The pick position of a tape feeder depends on this pawl: after each feed the ratchet is drawn back about 1° until a tooth rests against it, and the tape, at 19.1 mm radius, must then repeat within 0.1 mm. It swings on a 3.95 mm screw shoulder 24.5 mm from the ratchet's axis, in a 1.7 mm gap between boss and screw head, and must hold a radial tooth face 52° round from the screw in the feed direction; the teeth reach from 14 to 15.5 mm radius and lie 0.1 to 1.6 mm above the boss. A spring of 0.4 mm wire pulls with 1.1 N along a line 8 mm from the screw, the tooth pushes back with an estimated 7 N, and 3,000 a year must last a million cycles in paper dust or be changed with hand tools.

This pawl is a position stop first and a catch second, so play and wear matter more than strength. It is blanked from 1.5 mm 16MnCr5 and case-hardened to 58 HRC at the tip, where teeth click past at every feed.

- **Pivot:** reamed to 4.00 mm on the 3.95 mm shoulder. Even the whole 0.05 mm of play becomes only 0.05 × 19.1 / 14.8 = 0.065 mm at the tape.
- **Tip:** a radial face down to 14.05 mm radius, covering 1.45 mm of the tooth. The tooth pushes almost straight at the pivot, never more than about 1 mm to one side, so the light spring is enough to hold the pawl in.
- **Arm:** behind the tip, its inner edge comes no nearer than 16.2 mm radius, 0.7 mm clear of the tooth tips.
- **Tail:** a 2 mm eye, 8.2 mm from the pivot, takes the spring and gives it 1.1 × 8 = 9 N·mm to close the pawl.

The part in FreeCAD (millimetres):

```python
"""Stop pawl."""

import math

import FreeCAD as App
import Part
from FreeCAD import Vector

STRIP = 1.5

SPROCKET = Vector(26.5, 38, 0)
TEETH = 30
STEP = 360 / TEETH
RATCHET_ROOT = 14
FEED_TOOTH = -19
STOP_TOOTH, DROP = FEED_TOOTH + 6 * STEP, 1   # the wheel is fed DROP past the stop pawl, and the idle stroke draws it back for the pick
STOP_PIVOT, STOP_TAIL = Vector(51, 38, 0), Vector(53, 30, 0)


def outline(*corners, about):
    """A polygon face of (x, y) or (x, y, radius) corners, with its origin at about."""
    corners = [(*c, 0)[:3] for c in corners]
    points = [Vector(x, y, 0) - about for x, y, _ in corners]
    bends = []
    for i, point in enumerate(points):
        radius = corners[i][2]
        if not radius:
            bends.append((point, None, point))
            continue
        back = (points[i - 1] - point).normalize()
        ahead = (points[(i + 1) % len(points)] - point).normalize()
        half = back.getAngle(ahead) / 2
        reach = radius / math.tan(half)
        middle = point + (back + ahead).normalize() * (radius / math.sin(half) - radius)
        bends.append((point + back * reach, middle, point + ahead * reach))

    edges = []
    for i, (start, middle, end) in enumerate(bends):
        edges.append(Part.LineSegment(bends[i - 1][2], start).toShape())
        if middle is not None:
            edges.append(Part.Arc(start, middle, end).toShape())
    return Part.Face(Part.Wire(edges))


def drill(part, diameter, point):
    """A through hole along z."""
    return part.cut(Part.makeCylinder(diameter / 2, STRIP + 2, point - Vector(0, 0, 1)))


def on_wheel(radius, angle, corner=0):
    a = math.radians(angle)
    return SPROCKET.x + radius * math.cos(a), SPROCKET.y + radius * math.sin(a), corner


tip = STOP_TOOTH - DROP
pawl = outline(on_wheel(RATCHET_ROOT + 0.05, tip), on_wheel(17.5, tip, 1), (45, 48.5, 6), (55.5, 41, 5), (56, 27, 2.5), (50, 27, 2.5), (46.5, 37, 4), (44, 43, 4),
               on_wheel(16.2, tip - 11), about=STOP_PIVOT).extrude(Vector(0, 0, STRIP))
pawl = drill(pawl, 4, Vector(0, 0, 0))
pawl = drill(pawl, 2, STOP_TAIL - STOP_PIVOT)

result = pawl
Part.show(result)
```
